- Passes the rocking of a shaft to a ball-jointed link, in the drive that lays a sewing machine's cover thread.
- Shaft: 11.96 mm in diameter. Its end stands 8.1 mm out of a bushing and has a flat 1 mm deep and 7.5 mm long. Seen from that end, the flat lies 90° anticlockwise from the direction of the ball.
- Ball: 5 mm bore, 6 mm wide, its centre 19 mm from the shaft's axis and its bore pointing at that axis. It is held by an M5 × 12 screw from outside.
- The shaft rocks 11.7° either way at up to 4,500 cycles a minute and carries 7.7 N m, reversing.
- The angle to the shaft is fixed, not adjusted.
- 300 a year.

At 19 mm, 7.7 N m becomes 405 N on the ball, first one way and then the other. I choose C45 steel, 8 mm thick, which fits the 8.1 mm of free shaft with 0.1 mm to spare.

The hub is 20 mm across, round a reamed 12 mm bore. An M5 set screw bears on the shaft's flat, so the angle comes right by itself and the drive doesn't rest on friction alone.

The ball is 6 mm wide, so the nose ends 16 mm from the axis and the ball seats on its end face. The M5 thread is tapped through to the bore, and the screw engages for 6 mm. The nose is 8 mm square there and widens toward the hub. Its weakest section, 7 mm from the ball's centre, sees about 36 MPa.

The outline is cut by laser. Bore and threads follow in a jig.

The model, in FreeCAD:

```python
"""Spreader arm."""

import FreeCAD as App
import Part
from FreeCAD import Vector

SPREAD_D = 12
HUB = 9
ARM = 8
SPREADER_ARM = 19


def nose_arm(length, d, screw=5):
    """An arm that carries a ball on its end face."""
    end = length - 3
    points = [(4, -8), (end - 4, -4), (end, -4), (end, 4), (end - 4, 4), (4, 8), (4, -8)]
    outline = Part.makePolygon([Vector(x, y, 0) for x, y in points])
    nose = Part.Face(outline).extrude(Vector(0, 0, ARM))
    hub = Part.makeCylinder(HUB + 1, ARM)
    bore = Part.makeCylinder(d / 2, ARM)
    set_hole = Part.makeCylinder(screw / 2, HUB + 2, Vector(0, 0, ARM / 2), Vector(0, -1, 0))
    thread = Part.makeCylinder(screw / 2, end + 1, Vector(0, 0, ARM / 2), Vector(1, 0, 0))
    return hub.fuse(nose).removeSplitter().cut(bore).cut(set_hole).cut(thread).removeSplitter()


result = nose_arm(SPREADER_ARM, d=SPREAD_D)
Part.show(result)
```
